- Fixed link of a robot arm, from the elbow housing to the reducer that rolls the wrist.
- Datum: the housing's front face, on the forearm's axis.
- Housing: 140 H7 bore, 36 deep; sixteen M12 on a 250 mm circle; 8 mm dowel 125 below the axis.
- Reducer: seats 562 in front. Pilot 164 × 16, flange 196, sixteen M8 on a 179 circle; behind the pilot it is 142 across for another 24.
- A 56 mm drive tube turns on the axis. Its bearing (80 outside) lies 28 to 12 behind the face, held by a circlip; its lip seal (72 outside) 9 to 1 behind.
- Cable bracket on top: seat 96 above the axis, two M6 at 107 in front, ±20 sideways. The tips of its clamp's two M5 screws need room at 71 in front, ±26 sideways.
- Zero of the wrist's roll: a gauge is pinned in a 6 mm hole in the wrist and one in this part, 550 in front, on the right looking forward.
- Bending: up to 12 kN m, the elbow drive's peak.
- Grease behind the seal; the inside stays dry and must be leak-tested.
- 200 a year.

A long hollow link with a flange, a collar and a cable pad is a natural cored casting. I use ductile iron, sand-cast round one core and turned at both ends.

The bore is a straight 124 mm while the outside tapers from 155 near the flange to 146 at the collar. The wall therefore grows from 11 to 15.5 mm toward the flange, and the iron freezes toward the riser there instead of leaving pores in the tube. The collar is (196 − 156) / 2 = 20 mm thick or more as cast, and the 11 mm wall beside it freezes first, so it needs a riser of its own. The drive tube has (124 − 56) / 2 = 34 mm of room all round.

Even if the whole 12 kN m reached the thin end, the stress would be 12,000,000 / 146,500 = 82 MPa, which ductile iron carries easily.

The root flange is 276 mm across and 22 thick. Its spigot reaches 34 mm into the housing, carries an O-ring, and holds the tube's bearing and lip seal in one line of bores. An M10 × 1 plug on top opens the dry space for the leak test. Its boss is the only one on the tube: a second would have no hole to hold and nothing to carry.

The part in CadQuery (millimetres):

```python
"""Forearm. Z runs forward along its axis, and Y up; the housing's front face, the brief's datum, is at z = 250."""

import math
import cadquery as cq

STOCK = 4  # on the machined faces of castings
LEAD = 1  # lead-in of seats and spigots
WIDE_PLAY = 0.12  # off a spigot that slips into an H7 bore, from 140 across
DOWEL_PLAY = 0.3
PLUG, PLUG_PITCH, PLUG_LENGTH = 10, 1, 8  # DIN 906 taper plugs seal in their thread
PITCH = {6: 1, 8: 1.25}
TAP_DRILL = {6: 5, 8: 6.8}
CLEAR = {12: 13.5}
CIRCLIP = {80: (83.5, 2.65)}  # DIN 472: groove, groove width
BEARING = {6010: (50, 80, 16)}
DRILL_POINT = 140

# A two-stage cycloidal unit with its own main bearings
R4_FLANGE, R4_BODY = 196, 164  # diameters
R4_TAIL = 16  # the pilot behind the seat
R4_SKIRT = 24  # how far the case goes on, relieved, behind its pilot
R4_CASE_BOLTS = (8, 16, 179)  # thread, count, circle

GLAND = (4, 2.3)
ROOT_FACE = 250
ROOT, ROOT_SPIGOT, ROOT_BOLTS = 276, 140, (12, 16, 250)
ROOT_DOWEL_SPOT = (0, -125)
ROOT_THICK, ROOT_BOSS_END, ROOT_O_RING_AT = 22, 216, 238
TUBE = (155, 146)  # at the root and at the collar
TUBE_BORE, FLARE_BORE = 124, 145  # the bore is straight, so the wall grows toward the root and freezes toward its riser
FLARE, FLARE_END = 214, 385
COLLAR_START, J4_SEAT = 758, 812
J4_BEARING_AT = 222
ROOT_SEAL, ROOT_SEAL_AT, ROOT_BORE = (56, 72, 8), 241, 64  # DIN 3760: it keeps the gear room's grease out of the forearm
MAST_PAD_AT, MAST_PAD, MAST_PAD_TOP = 343, (70, 66), 96
MAST_SEAT = cq.Plane(origin=(0, MAST_PAD_TOP, MAST_PAD_AT), xDir=(0, 0, -1), normal=(0, 1, 0))
MAST_SPOTS = [(-14, -20), (-14, 20)]
CLAMP_SPOTS = [(22, -26), (22, 26)]
PLUG_BOSS_AT, PLUG_BOSS_TOP = 677, 87
PLUG_SEAT = cq.Plane(origin=(0, PLUG_BOSS_TOP, PLUG_BOSS_AT), xDir=(1, 0, 0), normal=(0, 1, 0))
ZERO_SEAT = cq.Plane(origin=(-R4_FLANGE / 2, 0, J4_SEAT - 12), xDir=(0, 1, 0), normal=(-1, 0, 0))


def turn(corners, workplane=cq.Workplane("XZ")):
    """Revolves (diameter, height) corners about the workplane's Y. A third number rounds its corner."""
    points = [(c[0] / 2, c[1]) for c in corners]
    half = cq.Sketch().polygon(points + points[:1])
    for d, z, radius in (c for c in corners if len(c) > 2):
        half = half.reset().vertices(cq.selectors.NearestToPointSelector((d / 2, z, 0))).fillet(radius)
    return workplane.placeSketch(half.reset()).revolve(360, (0, 0), (0, 1))


def seat(d, mouth, floor, lead=LEAD):
    """A bore from the face at mouth down to floor, with a lead-in."""
    way = math.copysign(lead, floor - mouth)
    return turn([(0, mouth), (d + 2 * lead, mouth), (d, mouth + way), (d, floor), (0, floor)])


def bolt_circle(z, count, d, hole, depth):
    """Round holes from z down, the first half a step from X."""
    return (
        cq.Workplane("XY", origin=(0, 0, z))
        .polarArray(d / 2, 180 / count, 360, count)
        .circle(hole / 2)
        .extrude(-depth)
    )


def drilled(plane, spots, d, depth):
    """Blind holes with the drill's point, against the plane's normal."""
    point = d / 2 / math.tan(math.radians(DRILL_POINT / 2))
    bit = (
        cq.Workplane("XZ")
        .polyline([(0, 0), (d / 2, 0), (d / 2, -depth), (0, -depth - point)])
        .close()
        .revolve(360, (0, 0), (0, 1))
        .val()
    )
    return cq.Workplane(plane).pushPoints(spots).eachpoint(lambda place: bit.moved(place), True)


back, skirt_end = ROOT_FACE + ROOT_THICK, J4_SEAT - R4_TAIL - R4_SKIRT - 3
big = ROOT + 10

# The casting
forearm = turn([
    (ROOT_BORE, ROOT_BOSS_END - STOCK),
    (ROOT_SPIGOT + 2 * STOCK, ROOT_BOSS_END - STOCK),
    (ROOT_SPIGOT + 2 * STOCK, ROOT_FACE - STOCK),
    (ROOT, ROOT_FACE - STOCK),
    (ROOT, back + STOCK),
    (FLARE + 6, back + STOCK),
    (TUBE[0] + 20, back + 34, 60),
    (TUBE[0], FLARE_END, 250),
    (TUBE[1], COLLAR_START - 8, 12),
    (R4_FLANGE, COLLAR_START + 26, 8),
    (R4_FLANGE, J4_SEAT + STOCK),
    (R4_BODY - 2 * STOCK, J4_SEAT + STOCK),
    (R4_BODY - 2 * STOCK, J4_SEAT - R4_TAIL - 2),
    (R4_BODY - 16, skirt_end, 4),
    (TUBE_BORE, COLLAR_START - 4, 12),
    (TUBE_BORE, FLARE_END - 20),
    (FLARE_BORE, back - 6, 14),
    (ROOT_BORE, ROOT_SEAL_AT + ROOT_SEAL[2] + 7, 3),
])

# The mast's pad, blended into the flare
mast_pad = (
    cq.Workplane(MAST_SEAT)
    .workplane(offset=-26)
    .placeSketch(cq.Sketch().rect(*MAST_PAD).vertices().fillet(10).reset())
    .extrude(26, taper=4)
    .faces(">Y")
    .edges()
    .fillet(2)
)
forearm = (
    forearm.union(mast_pad)
    .edges(cq.selectors.BoxSelector(
        (-40, 65, MAST_PAD_AT - 43), (40, MAST_PAD_TOP - 4, MAST_PAD_AT + 47), boundingbox=True))
    .fillet(6)
)

# The plug's boss, blended into the tube
plug_boss = turn(
    [(0, -19), (35, -19), (28, 0, 2), (0, 0)],
    cq.Workplane("XY", origin=(0, PLUG_BOSS_TOP, PLUG_BOSS_AT)),
)
forearm = (
    forearm.union(plug_boss)
    .edges(cq.selectors.BoxSelector(
        (-22, 65, PLUG_BOSS_AT - 22), (22, PLUG_BOSS_TOP - 7, PLUG_BOSS_AT + 22), boundingbox=True))
    .fillet(5)
)

# Turned faces
spigot = ROOT_SPIGOT - WIDE_PLAY
forearm = forearm.intersect(turn([
    (0, ROOT_BOSS_END),
    (spigot - 2 * LEAD, ROOT_BOSS_END),
    (spigot, ROOT_BOSS_END + LEAD),
    (spigot, ROOT_FACE),
    (big, ROOT_FACE),
    (big, back),
    (FLARE, back),
    (FLARE, J4_SEAT),
    (0, J4_SEAT),
]))

# Seats of the bearing, the seal and the reducer
bearing_end = J4_BEARING_AT + BEARING[6010][2]
forearm = (
    forearm.cut(seat(BEARING[6010][1], ROOT_BOSS_END, bearing_end))
    .cut(seat(ROOT_SEAL[1], bearing_end, ROOT_SEAL_AT + ROOT_SEAL[2], lead=0.5))
    .cut(seat(R4_BODY, J4_SEAT, J4_SEAT - R4_TAIL - 1))
)

# Grooves of the circlip and the O-ring
groove, width = CIRCLIP[80]
forearm = forearm.cut(
    cq.Workplane("XY", origin=(0, 0, J4_BEARING_AT)).circle(groove / 2).extrude(-width)
)
forearm = forearm.cut(
    cq.Workplane("XY", origin=(0, 0, ROOT_O_RING_AT - GLAND[0] / 2))
    .circle((spigot + 1) / 2)
    .circle(spigot / 2 - GLAND[1])
    .extrude(GLAND[0])
)

# Holes in the root's flange; the spigot centres the piece, and the dowel only clocks it
m, count, circle = ROOT_BOLTS
forearm = forearm.cut(bolt_circle(back, count, circle, CLEAR[m], ROOT_THICK))
forearm = forearm.cut(
    cq.Workplane("XY", origin=(0, 0, ROOT_FACE))
    .center(*ROOT_DOWEL_SPOT)
    .circle((8 + DOWEL_PLAY) / 2)
    .extrude(ROOT_THICK)
)

# Holes for the reducer's case
m, count, circle = R4_CASE_BOLTS
forearm = (
    forearm.cut(bolt_circle(J4_SEAT, count, circle, m, 17))
    .cut(bolt_circle(J4_SEAT, count, circle, TAP_DRILL[m], J4_SEAT - COLLAR_START - 8))  # they come out on the collar's taper
)

# Holes in the mast's pad
forearm = (
    forearm.cut(drilled(MAST_SEAT, MAST_SPOTS, TAP_DRILL[6], 11 + 3 * PITCH[6]))
    .cut(cq.Workplane(MAST_SEAT).pushPoints(MAST_SPOTS).circle(6 / 2).extrude(-11))
    .cut(drilled(MAST_SEAT, CLAMP_SPOTS, 8, 4))  # room for the tips of the clamp screws
)

# The plug's hole; the tube is dry; this is where it is leak-tested
forearm = (
    forearm.cut(drilled(PLUG_SEAT, [(0, 0)], PLUG - PLUG_PITCH, 27))
    .cut(cq.Workplane(PLUG_SEAT).circle(PLUG / 2).extrude(-(PLUG_LENGTH + 3 * PLUG_PITCH)))
)

# One of the two radial holes beside a joint that line up at its zero, where a gauge's taper pins are set in them
forearm = forearm.cut(drilled(ZERO_SEAT, [(0, 0)], 6, 6))

result = forearm
```
